Design the upper half of a split block that holds the fixed axle of a hub motor on a robot's suspension arm. The axle is 14.94 mm in diameter with a flat on top, 6.5 mm above its centre and 32 mm long. The lower half is already set: its top face lies 0.5 mm below the axle's centre, and it has four M6 threads, 8 mm either way along the axle and 15 mm either way across it. The motor reacts up to 13 N m through the axle, and half the loaded robot, 270 N, acts at the tyre 59 mm outboard of the block's middle. The block swings up 8 degrees through a chassis cut-out whose edge lies 30 mm ahead of the axle. Yearly need: 4,000.

Friction alone shouldn't hold the motor's torque, so the cap's recess is D-shaped and bears on the axle's flat. If half the flat's width carries 13 N m, at a lever of about 1.8 mm, that is 7 kN on 32 × 3.7 mm, or some 60 MPa. 6061-T6 takes this easily.

The section is the same all along the axle, so it is extruded, sawn to 32 mm to use the whole flat, and drilled. No milling is needed.

- The lower face stops 0.5 mm above the axle's centre. With the other half this leaves a 1 mm gap, so the screws squeeze the axle and not the block.
- Above the flat there is 7.5 mm of metal.
- Width is 44 mm: 3.7 mm remains outside the 6.6 mm screw holes, and the cap stays clear of the cut-out's edge as it swings.

The part in build123d (millimetres):

```python
"""Axle cap."""

from build123d import *

def corners(x, y, at=(0, 0)):
    return [(at[0] + i * x, at[1] + j * y) for j in (-1, 1) for i in (-1, 1)]


CUT = Mode.SUBTRACT
UP = (Align.CENTER, Align.CENTER, Align.MIN)


def rod(d, z0, z1, at=((0, 0),), mode=Mode.ADD):
    with Locations(*[(x, y, z0) for x, y in at]):
        Cylinder(d / 2, z1 - z0, align=UP, mode=mode)


def bore(d, z0, z1, at=((0, 0),)):
    rod(d, z0, z1, at, CUT)


BEARING_D = 15
SHANK = (BEARING_D - 0.06) / 2
AXLE_FLAT = 6.5
CLAMP_LENGTH, CLAMP_HALF, CLAMP_OFFSET = 32, 22, 8
CLAMP_SCREWS = corners(CLAMP_OFFSET, 15)
CAP_DEPTH = 14
CLAMP_GAP = 0.5
low = CLAMP_GAP
high = CAP_DEPTH
hole = 6.6

with BuildPart() as half:
    with BuildSketch(Plane.YZ) as section:
        with Locations((0, (low + high) / 2)):
            RectangleRounded(2 * CLAMP_HALF, high - low, 1)
        with BuildSketch(mode=CUT):
            Circle(SHANK)
            with Locations((0, AXLE_FLAT + 5)):
                Rectangle(20, 10, mode=CUT)
    extrude(section.sketch, CLAMP_LENGTH / 2, both=True)
    bore(hole, low, high, CLAMP_SCREWS)

result = half.part
```
